Please design the piece that ties a robot's stand to a concrete floor. The stand is a welded steel box, 425 mm square outside with 9.5 mm walls. It stands centrally on your piece and is welded to it all round.

- Load: an overturning moment of 5 kN m in any direction when the robot brakes hard.
- Anchors: bonded 12 mm rods with 24 mm washers and 18 mm nuts. They are set through your finished piece, so their number and places are yours. A socket must reach each nut beside the box.
- Room: 750 mm square of floor.
- Surroundings: dry factory floor with some coolant mist.
- Number: 1,500 a year.

The plate has to spread 5 kN m into the floor outside a 425 mm box. I make it 670 mm square from 15.88 mm S235, which welds readily to the box. It is laser cut, and the anchor holes are drilled.

Eight anchors stand two to a side, at 295 mm from the middle and 130 mm either way. If the plate tips about its far edge, the outer pair takes most: 5,000,000 × 630 / 1,313,500 = 2.4 kN each, before the robot's weight helps.

An anchor is 82.5 mm outside the wall, so it bends the plate with 198 N m. Over a strip 165 mm wide that is about 29 MPa. The same 82.5 mm leaves room for a socket.

The holes are 16 mm, which gives the rods 2 mm all round. They lie 40 mm from the edge. Their size comes from the bit, since the rods are set through the plate: a 12 mm bonded rod needs a 14 mm hole in the concrete, and a 14 mm hammer bit measures up to about 14.5 mm over its carbide tip, so it would stick in a 14 mm hole. The 24 mm washers still cover the 16 mm holes. The corners have a 4 mm radius. Paint follows welding.

CAD program (OpenSCAD, mm):

```openscad
// Floor plate.

$fn = 96;

eps = 0.01;

floor_plate = 670;
floor_thick = 15.88;
plate_corner = 4;
anchors = [[-295, -130], [295, -130], [-130, 295], [130, -295], [130, 295], [-130, -295], [295, 130], [-295, 130]];
anchor_hole = 16;  // a 14 mm hammer bit passes through

module rounded_square(side, radius) {
    offset(r = radius)
        square(side - 2 * radius, center = true);
}

difference() {
    linear_extrude(height = floor_thick)
        rounded_square(floor_plate, plate_corner);

    for (spot = anchors)
        translate([spot[0], spot[1], -eps])
            cylinder(d = anchor_hole, h = floor_thick + 2 * eps);
}
```
